Sizes in mm, aft of the nose's tip and from the centre line; ovals by half-axes.

- Middle shell of a robotic fish, dry inside, carrying everything else. 20 a year. Fresh water; 0.2 bar either way.
- Outside flush with the head at 192 (59.4 x 89.2) and the tail at 291 (51 x 76.6).
- Removable head: bore 54 x 73.5 from 181 to 196; rim 57 x 86.6 outside, ending at 196, with M4 threads 81.5 above and below, slanted 15°. A bed for the ballast in its belly, 32 wide with its top 68 low, ends at 180.
- Bulkhead: sealed plug 45.4 x 71, pushed in from astern to 276; M3 threads at (±38, 0) and (±15, ±58).
- Waterproof servo in each flank: axis at 233, 23 low; ears seated 43.5 out; case 40.4 x 20, 26.7 deep; holes 49.5 x 10. The front ears stand on a separate bridge over the lead, 7 x 20 and 27 high, screwed M3 to the pocket's floor 16.5 out. Its 12 mm lead bush sits 26 out, 25 low, gripping 6.
- Chassis against 203: M4 at (±23, 8 ± 14.5), 4 mm dowels at (±28, 8); 1.1 kg of ballast 75 ahead.
- 36 mm motor, 8 high.
- Leak probe 12 x 2 x 24, glued in the belly: middle at 237, underside 79 low.

Two sealed ends, two wet pockets and a chassis mount in one shell mean deep hollows from every side. At 20 a year I print it in resin on its axis, so the layers run round the seals, and mill the sealing faces. The wall is 3.5 mm.

The front spigot carries a 3 mm O-ring in a groove 4 mm wide, squeezed to 2.35 mm. Behind it a channel takes the head's rim with 0.1 mm of play; its outer lip keeps the head's flanks from spreading off the seal. The M4 screws sit in recesses outside the seal, so they need no seals of their own.

Water presses the bulkhead onto an 8 mm flange. An 18° lead-in guides its O-ring.

Each servo sits in a blind pocket with 0.3 mm of play and walls 3 mm thick, or 6 mm at the lead bush. A trough below takes its spare lead, and a ledge stops the lead bush from turning.

Webs 12 mm thick hold the chassis's inserts and dowels, cut away round the motor.

The part in FreeCAD (millimetres):

```python
"""Rear hull."""

import math
import FreeCAD as App
import Part
from FreeCAD import Vector

HALF_DEPTH = 90
HALF_WIDTH = 60
DEEPEST_S = 165
NOSE_SEAM_S = 73
HULL_SEAM_S = 192
SKIN_S = 291
CONE_S = 371
STEP_S = 396
STEP_HALF_DEPTH = 50
RUN_POWER = 1.8  # fullness of the run from the deepest section to the step
WALL = 3.5
PRINT_PLAY = 0.2
LEAD_IN = 0.8
HULL_SPIGOT = 10
HULL_SPIGOT_WALL = 5.5
HULL_SOCKET = (54, 73.5)  # half width and depth of the main seal's bore; it leaves a thick land at crown and keel for the seam screws
HULL_GLAND = 2.35
HULL_GROOVE = 4
SEAL_PLAY = 0.1
RAMP_L, RAMP_ANGLE = 2.5, 18
RAMP_RISE = RAMP_L * math.tan(math.radians(RAMP_ANGLE))
HULL_GROOVE_S = HULL_SEAM_S - 7
KEY_W, KEY_L = 16, 6  # a key at the crown, which meets the ballast's bed if the head is upside down
RIM, RIM_L, SEAM_GAP = (57, 86.6), 4, 0.3
RIM_S = HULL_SEAM_S + RIM_L
SEAM_SCREW_Y = 81.5
SEAM_SLANT = 15
SEAM_SEAT = 7
SEAM_RECESS_W = 9.6
SEAM_RECESS_L = 32
NOTCHES, NOTCH_W = {NOSE_SEAM_S: (18, 22, 1), HULL_SEAM_S: (24, 22, 3), SKIN_S: (22, 12, 1), CONE_S: (15, 12, 1)}, 1.5
CLEAR = {3: 3.4, 4: 4.5, 5: 5.5, 8: 8.2}
BONDED_D, INSERT_PLAY = {3: 4.6, 4: 6}, 0.2  # resin doesn't melt, so its inserts are grooved ones, set in epoxy
INSERT_LENGTH = {3: 6, 4: 8}
SERVO_S, SERVO_Y = 233, -23
SERVO_LEDGE_X = 43.5  # a horn on the spline swings clear of the flank
SERVO_L = 40.4
SERVO_W = 20
SERVO_EARS = 54.5
SERVO_DOWN = 26.7
SERVO_AXIS = 10.1
SERVO_HOLES = (49.5, 10)
SERVO_MID_S = SERVO_S + SERVO_L / 2 - SERVO_AXIS
POCKET_PLAY, POCKET_WALL = 0.3, 3
POCKET_X = SERVO_LEDGE_X - SERVO_DOWN - POCKET_PLAY
FRONT_SCREWS, REAR_SCREWS = ([(SERVO_Y + j * SERVO_HOLES[1] / 2, SERVO_MID_S + i * SERVO_HOLES[0] / 2) for j in (-1, 1)] for i in (-1, 1))
LEAD_X, LEAD_Y, LEAD_BORE, LEAD_WALL = 26, -25, 12, 6
LEAD_FLANGE_T = 1.5
LEAD_FLAT = 6.3  # a flat on the flange lies against a ledge, so that the lead is never twisted
TROUGH_W = 19
TROUGH_Y = -50
TROUGH_END_S = 241
BULKHEAD_S = 276
PLUG_INSET = 5.5
FLANGE_T, FLANGE_OPENING, BULKHEAD_BOLTS = 8, (33, 58), (38, 63)
BOLT_TURNS, DRIVER_WAY_D = (0, 66, 114, 180, 246, 294), 9  # a long driver reaches each screw, past the servos' housings or through a web
BULKHEAD_SCREWS = [(round(BULKHEAD_BOLTS[0] * math.cos(math.radians(t))), round(BULKHEAD_BOLTS[1] * math.sin(math.radians(t)))) for t in BOLT_TURNS]
DRIVE_Y = 8
MOTOR_D = 36
DOWEL_D = 4
DOWEL_DEPTH = 6
FRAME_END_S = 203
EAR_X = 17
EAR_H = 42
EAR_DOWEL_X = 28
WEB_T = 12
EAR_TOP, MOTOR_ROOM_D, LEAD_S = DRIVE_Y + EAR_H / 2, MOTOR_D + 7, FRAME_END_S + LEAD_WALL
EAR_SCREWS = [(i * 23, DRIVE_Y + j * 14.5) for i in (1, -1) for j in (-1, 1)]
PROBE_S, PROBE_Y, PROBE = 237, -79, (12, 2, 24)
SIDES = (1, -1)
SEAM_SCREWS = {
    side: App.Placement(
        Vector(0, side * SEAM_SCREW_Y, RIM_S),
        App.Rotation(Vector(1, 0, 0), -side * SEAM_SLANT) * App.Rotation(Vector(0, 0, 1), side * 90),
    )
    for side in SIDES
}  # on the rim's end, x outward, z aft and outward, toward the screw's own head


def section(s, wall=0):
    """Half width and half depth at a station, that far under the surface: an ellipsoid ahead, a power curve behind."""
    if s < DEEPEST_S:
        share = math.sqrt(1 - ((DEEPEST_S - s) / (DEEPEST_S - wall)) ** 2)
        return (HALF_WIDTH - wall) * share, (HALF_DEPTH - wall) * share
    depth = HALF_DEPTH - (HALF_DEPTH - STEP_HALF_DEPTH) * ((s - DEEPEST_S) / (STEP_S - DEEPEST_S)) ** RUN_POWER
    return depth * HALF_WIDTH / HALF_DEPTH - wall, depth - wall


def oval(s, size, inset=0):
    """An elliptical wire across the hull."""
    ellipse = Part.Ellipse(Vector(0, inset - size[1], s), Vector(size[0] - inset, 0, s), Vector(0, 0, s))
    return Part.Wire(ellipse.toShape())


def ovals(start, end, wall=0, steps=6):
    return [oval(s, section(s, wall)) for s in (start + (end - start) * k / steps for k in range(steps + 1))]


def loft(wires, ruled=False):
    return Part.makeLoft(wires, True, ruled, False, 8)


def prism(wire, length):
    return Part.Face(wire).extrude(Vector(0, 0, length))


def block(xs, ys, zs):
    return Part.makeBox(abs(xs[1] - xs[0]), abs(ys[1] - ys[0]), abs(zs[1] - zs[0]), Vector(min(xs), min(ys), min(zs)))


def about(middle, size):
    return middle - size / 2, middle + size / 2


def ramped(size, start, mouth):
    """Sections of an oval bore whose mouth leads an O-ring in."""
    return [oval(start, size), oval(mouth - RAMP_L, size), oval(mouth, size, -RAMP_RISE)]


PLUG_SOCKET = section(SKIN_S, PLUG_INSET)


def seam_notches(seam, way):
    """The two notches of a seam, in the piece that lies aft (1) or ahead (-1) of it."""
    y, length, depth = NOTCHES[seam]
    start = min(seam, seam + way * NOTCH_W)
    bar = block(about(0, 2 * HALF_WIDTH), about(y, length), (start, start + NOTCH_W))
    return bar.cut(prism(oval(start, section(seam + way * NOTCH_W, depth)), NOTCH_W))


pocket_y = about(SERVO_Y, SERVO_W + 2 * POCKET_PLAY)
case_z = about(SERVO_MID_S, SERVO_L + 2 * POCKET_PLAY)
ears_z = about(SERVO_MID_S, SERVO_EARS + 4 * POCKET_PLAY)
housing_x, housing_y = POCKET_X - POCKET_WALL, about(SERVO_Y, SERVO_W + 2 * (POCKET_PLAY + POCKET_WALL))
insert_depth = INSERT_LENGTH[3] + 2
spigot_s, flange_s = HULL_SEAM_S - HULL_SPIGOT, BULKHEAD_S - FLANGE_T
notches = [seam_notches(HULL_SEAM_S, 1), seam_notches(SKIN_S, -1)]

# Webs: they carry the inner frame, clear of the motor
motor_room = Part.makeCylinder(MOTOR_ROOM_D / 2, WEB_T, Vector(0, DRIVE_Y, FRAME_END_S))
motor_room.rotate(Vector(0, DRIVE_Y, 0), Vector(0, 0, 1), 90)  # its seam edge lies between the webs
walls = []
for side in SIDES:
    web = block((side * EAR_X, side * HALF_WIDTH), (SERVO_Y, EAR_TOP), (FRAME_END_S, FRAME_END_S + WEB_T))
    web = web.cut(motor_room)
    web = web.cut(Part.makeCylinder(DRIVER_WAY_D / 2, WEB_T, Vector(side * BULKHEAD_BOLTS[0], 0, FRAME_END_S)))
    walls.append(web)
for place in SEAM_SCREWS.values():  # walls round the seam screws' recesses
    walls.append(Part.makeCylinder(SEAM_RECESS_W / 2 + WALL, SEAM_SEAT + 2 * SEAM_RECESS_L).transformed(place.toMatrix()))
for side in SIDES:  # blind housings for the servos, their leads and their rear ears
    walls.append(block((side * housing_x, side * HALF_WIDTH), housing_y, (FRAME_END_S, case_z[1] + POCKET_WALL)))
    walls.append(block((side * housing_x, side * HALF_WIDTH), (TROUGH_Y - POCKET_WALL, SERVO_Y), (FRAME_END_S, TROUGH_END_S + POCKET_WALL)))
    walls.append(block((side * (SERVO_LEDGE_X - insert_depth - POCKET_WALL), side * HALF_WIDTH), housing_y, (case_z[1], BULKHEAD_S)))
walls.append(block(about(0, 2 * housing_x), pocket_y, about(FRONT_SCREWS[0][1], 10)))  # beam for the inserts under the bridges
walls.append(block(about(0, PROBE[0] + 4), (-HALF_DEPTH, PROBE_Y), about(PROBE_S, PROBE[2] + 2)))
room = loft(ovals(FRAME_END_S, flange_s, WALL)).cut(walls[0].multiFuse(walls[1:]).removeSplitter())

key = prism(oval(spigot_s - KEY_L, HULL_SOCKET, LEAD_IN + PRINT_PLAY), KEY_L)
key = key.common(block(about(0, KEY_W), (0, HALF_DEPTH), (spigot_s - KEY_L, spigot_s)))

hull = loft(ovals(HULL_SEAM_S + SEAM_GAP, SKIN_S, steps=8))
for notch in notches:
    hull = hull.cut(notch)

# Channel for the front hull's rim, and the spigot with its O-ring groove
hull = hull.cut(prism(oval(HULL_SEAM_S, RIM, -SEAL_PLAY), RIM_L))
hull = hull.multiFuse([
    loft([oval(spigot_s, HULL_SOCKET, LEAD_IN), oval(spigot_s + LEAD_IN, HULL_SOCKET, SEAL_PLAY), oval(HULL_GROOVE_S, HULL_SOCKET, SEAL_PLAY)], ruled=True),
    prism(oval(HULL_GROOVE_S, HULL_SOCKET, HULL_GLAND), HULL_GROOVE),
    prism(oval(HULL_GROOVE_S + HULL_GROOVE, HULL_SOCKET, SEAL_PLAY), RIM_S - HULL_GROOVE_S - HULL_GROOVE),
    key,
])
hull = hull.cut(room)
hull = hull.cut(prism(oval(spigot_s - KEY_L, HULL_SOCKET, HULL_SPIGOT_WALL), FRAME_END_S - spigot_s + KEY_L))

recess_r = SEAM_RECESS_W / 2
a = Vector(0, -recess_r, SEAM_SEAT)
b = Vector(SEAM_RECESS_W, -recess_r, SEAM_SEAT)
c = Vector(SEAM_RECESS_W, recess_r, SEAM_SEAT)
d = Vector(0, recess_r, SEAM_SEAT)
slot = Part.Wire([
    Part.LineSegment(a, b).toShape(),
    Part.Arc(b, Vector(SEAM_RECESS_W + recess_r, 0, SEAM_SEAT), c).toShape(),
    Part.LineSegment(c, d).toShape(),
    Part.Arc(d, Vector(-recess_r, 0, SEAM_SEAT), a).toShape(),
])
for place in SEAM_SCREWS.values():
    hull = hull.cut(prism(slot, SEAM_RECESS_L).transformed(place.toMatrix()))
    hull = hull.cut(Part.makeCylinder(CLEAR[4] / 2, SEAM_SEAT + 1, Vector(0, 0, -1)).transformed(place.toMatrix()))

# Seat of the bulkhead
hull = hull.cut(loft(ramped(PLUG_SOCKET, BULKHEAD_S, SKIN_S), ruled=True))
hull = hull.cut(prism(oval(flange_s, FLANGE_OPENING), FLANGE_T))
for x, y in BULKHEAD_SCREWS:
    hull = hull.cut(Part.makeCylinder(CLEAR[3] / 2, FLANGE_T, Vector(x, y, flange_s)))

for side in SIDES:
    # Wet pocket, the lead's trough under it, and the bore of the lead bush
    pocket = block((side * POCKET_X, side * SERVO_LEDGE_X), pocket_y, (LEAD_S, case_z[1]))
    pocket = pocket.multiFuse([
        block((side * SERVO_LEDGE_X, side * (HALF_WIDTH + 1)), pocket_y, ears_z),
        block((side * POCKET_X, side * (POCKET_X + TROUGH_W)), (TROUGH_Y, SERVO_Y), (LEAD_S, TROUGH_END_S)),
    ]).removeSplitter()
    ledge = block((side * POCKET_X, side * (LEAD_X - LEAD_FLAT - PRINT_PLAY)), about(LEAD_Y, LEAD_BORE), (LEAD_S, LEAD_S + LEAD_FLANGE_T))
    hull = hull.cut(pocket.cut(ledge))
    hull = hull.cut(Part.makeCylinder(LEAD_BORE / 2, LEAD_WALL, Vector(side * LEAD_X, LEAD_Y, LEAD_S - LEAD_WALL)))
    hull = hull.cut(Part.makeCone(LEAD_BORE / 2, LEAD_BORE / 2 + 0.4, 1.2, Vector(side * LEAD_X, LEAD_Y, LEAD_S - 1.2)))
    for x, row in ((POCKET_X, FRONT_SCREWS), (SERVO_LEDGE_X, REAR_SCREWS)):
        for y, s in row:
            hull = hull.cut(Part.makeCylinder((BONDED_D[3] + INSERT_PLAY) / 2, insert_depth, Vector(side * x, y, s), Vector(-side, 0, 0)))
    hull = hull.cut(Part.makeCylinder((DOWEL_D + SEAL_PLAY) / 2, DOWEL_DEPTH, Vector(side * EAR_DOWEL_X, DRIVE_Y, FRAME_END_S)))
for x, y in EAR_SCREWS:
    hull = hull.cut(Part.makeCylinder((BONDED_D[4] + INSERT_PLAY) / 2, INSERT_LENGTH[4] + 2, Vector(x, y, FRAME_END_S)))

result = hull
Part.show(result)
```
